- Back plate of a radio housing on the rear of an excavator's cab. It carries three radios, and the outer shell closes over it.
- Datum: the centre of the cable hole in the cab's flat mounting pad; x to the machine's left, z up.
- Pad: M6 threads at x ±170, z ±40. The cable passes a grommet made for a 40 mm hole in 3 mm sheet.
- Radios, 0.9 kg each: M6 bolts at x −220, −50 and 120, each at z 115 and 285.
- Shell, about 20 kg with its equipment: inside it spans x −347 to 247 and z −67 to 367. It slides on from behind and is held by M6 screws through its top and bottom at x −280 and 180, 28 mm from the pad's face.
- Rain on the shell; shocks of 5 g.
- 12 a year.

The shell's screws come from above and below, so the tray needs metal there as well as against the pad. A channel gives all three faces from one sheet: a back and two flanges turned toward the shell. I laser cut it from 3 mm S235 and bend it twice; the grommet asks for 3 mm anyway.

The shell is 434 mm high inside. A channel just as high would leave nothing for paint and for the bends' tolerance, about 0.5 mm on each part, and the shell might not slide on. So the lower flange sits 1.5 mm higher, which makes the channel 432.5 high outside; the shell rests on the upper flange and not on its screws, and its lower screws draw the gap shut. It is 593 long, which leaves 0.5 mm at each end for sliding on. The flanges are 42 deep, so each screw's centre, 28 from the pad's face, lies 14 mm inside the edge. Weld nuts behind these four holes let the shell be closed from outside.

At 5 g the shell pulls with about 1 kN some 130 mm out. Across the pad's 80 mm screw spacing that makes about 800 N a screw, light work for M6. A shock fore and aft is worse: it acts at the shell's middle, 150 mm above the pad's, and on the radios and the tray's own 8 kg as well. The two upper screws then share about 3.7 kN, and as the shell's middle lies 50 mm to one side of the pad's, one of them takes some 2.4 kN, which M6 still bears easily.

The sheet alone does not. Half of that 1 kN comes in by the upper flange, 327 mm above the upper screws, and together with the radios and the sheet's own weight bends the back there with about 230 N m. Spread over all 593 mm that would be 260 MPa, over the 340 mm between the screws some 450 MPa, and S235 yields at 235. So two upright ribs of the same steel, 35 deep and 5 thick, are welded to the back and both flanges at x −150 and 195, beside the pad's screws and clear of the radios, which are 124 wide. They carry this bending without the sheet's help; the one at −150 takes some 70% of it, at about 165 MPa. Their back corners are cut off to pass the bends.

The part in FreeCAD (millimetres):

```python
"""Radio tray, drawn about the machine's origin: the brief's datum lies at x -50, y 465, z 1970, and y runs to the rear."""

import FreeCAD as App
import Part
from FreeCAD import Vector
from math import cos, radians, sin

SHEET = 3
CLEAR = {3: 3.4, 4: 4.5, 6: 6.6, 8: 9, 10: 11, 12: 13.5, 14: 15.5, 16: 17.5, 20: 22, 24: 26}  # ISO 273 medium
CAB_Y = (-520, 465)
RADIO_BOX_X = (-400, 200)
RADIO_BOX_Z = (1900, 2340)
RADIO_X = (-270, -100, 70)
RADIO_Z = 2170
RADIO_PAD_AT = (-50, 1970)
RADIO_PAD_BOLTS = (340, 80)
GROMMET_HOLE = 40
SHELL_PLAY = 1.5  # under the lower flange, for paint and the bends' tolerance
RIB_X, RIB_DEEP, RIB_THICK, RIB_SNIPE = (-200, 145), 35, 5, 8  # the sniped corners pass the bends


def polar(r, angle, centre=(0, 0)):
    return centre[0] + r * cos(radians(angle)), centre[1] + r * sin(radians(angle))


def grid(centre, wide, high):
    """Two or four points, so far apart about the centre."""
    return [(centre[0] + x, centre[1] + y) for x in sorted({-wide / 2, wide / 2}) for y in sorted({-high / 2, high / 2})]


def upright(x, points):
    """For a plate drawn in y and z, which runs from x toward +x."""
    return [Vector(x, y, z) for y, z in points]


def line(x, *points):
    return Part.makePolygon(upright(x, points)).Edges


def bend(x, centre, r, start, end):
    """The arc of a bend, from one angle to another."""
    angles = (start, (start + end) / 2, end)
    return Part.Arc(*upright(x, [polar(r, a, centre) for a in angles])).toShape()


def holes(d, points, way, depth):
    return [Part.makeCylinder(d / 2, depth, p, way) for p in points]


X = Vector(1, 0, 0)
Y = Vector(0, 1, 0)
Z = Vector(0, 0, 1)

RADIO_SCREWS = [p for x in RADIO_X for p in grid((x, RADIO_Z), 0, 170)]
SHELL_SCREW_Y = CAB_Y[1] + 28
SHELL_SCREW_X = (RADIO_BOX_X[0] + 70, RADIO_BOX_X[1] - 70)
RADIO_INSIDE = RADIO_BOX_X[1] - RADIO_BOX_X[0] - 2 * SHEET

low, high, flange = RADIO_BOX_Z[0] + SHEET + SHELL_PLAY, RADIO_BOX_Z[1] - SHEET, SHELL_SCREW_Y + 14
back, foot, head = CAB_Y[1] + SHEET, low + SHEET, high - SHEET

# The bent sheet: a web with a flange at the top and at the bottom
left = RADIO_BOX_X[0] + SHEET + 0.5
outer, inner = 2 * SHEET, SHEET
bend_y = CAB_Y[1] + outer
top, bottom = (bend_y, high - outer), (bend_y, low + outer)
section = Part.Wire([
    *line(left, (flange, high), (bend_y, high)),
    bend(left, top, outer, 90, 180),
    *line(left, (CAB_Y[1], top[1]), (CAB_Y[1], bottom[1])),
    bend(left, bottom, outer, 180, 270),
    *line(left, (bend_y, low), (flange, low), (flange, foot), (bend_y, foot)),
    bend(left, bottom, inner, 270, 180),
    *line(left, (back, bottom[1]), (back, top[1])),
    bend(left, top, inner, 180, 90),
    *line(left, (bend_y, head), (flange, head), (flange, high)),
])
tray = Part.Face(section).extrude(X * (RADIO_INSIDE - 1))

# An upright rib, between the flanges' inner faces
rib = [
    (back, foot + RIB_SNIPE),
    (back + RIB_SNIPE, foot),
    (back + RIB_DEEP, foot),
    (back + RIB_DEEP, head),
    (back + RIB_SNIPE, head),
    (back, head - RIB_SNIPE),
]
ribs = []
for x in RIB_X:
    outline = Part.makePolygon(upright(x - RIB_THICK / 2, rib + rib[:1]))
    ribs.append(Part.Face(outline).extrude(X * RIB_THICK))
part = tray.multiFuse(ribs).removeSplitter()


def through(points):
    return [Vector(x, CAB_Y[1] - 1, z) for x, z in points]


cutters = holes(CLEAR[6], through(grid(RADIO_PAD_AT, *RADIO_PAD_BOLTS)), Y, SHEET + 2)
cutters += holes(GROMMET_HOLE, through([RADIO_PAD_AT]), Y, SHEET + 2)
cutters += holes(CLEAR[6], through(RADIO_SCREWS), Y, SHEET + 2)
# The shell's screw holes pass both flanges
cutters += holes(CLEAR[6], [Vector(x, SHELL_SCREW_Y, low - 1) for x in SHELL_SCREW_X], Z, high - low + 2)

result = part.cut(cutters)
Part.show(result)
```
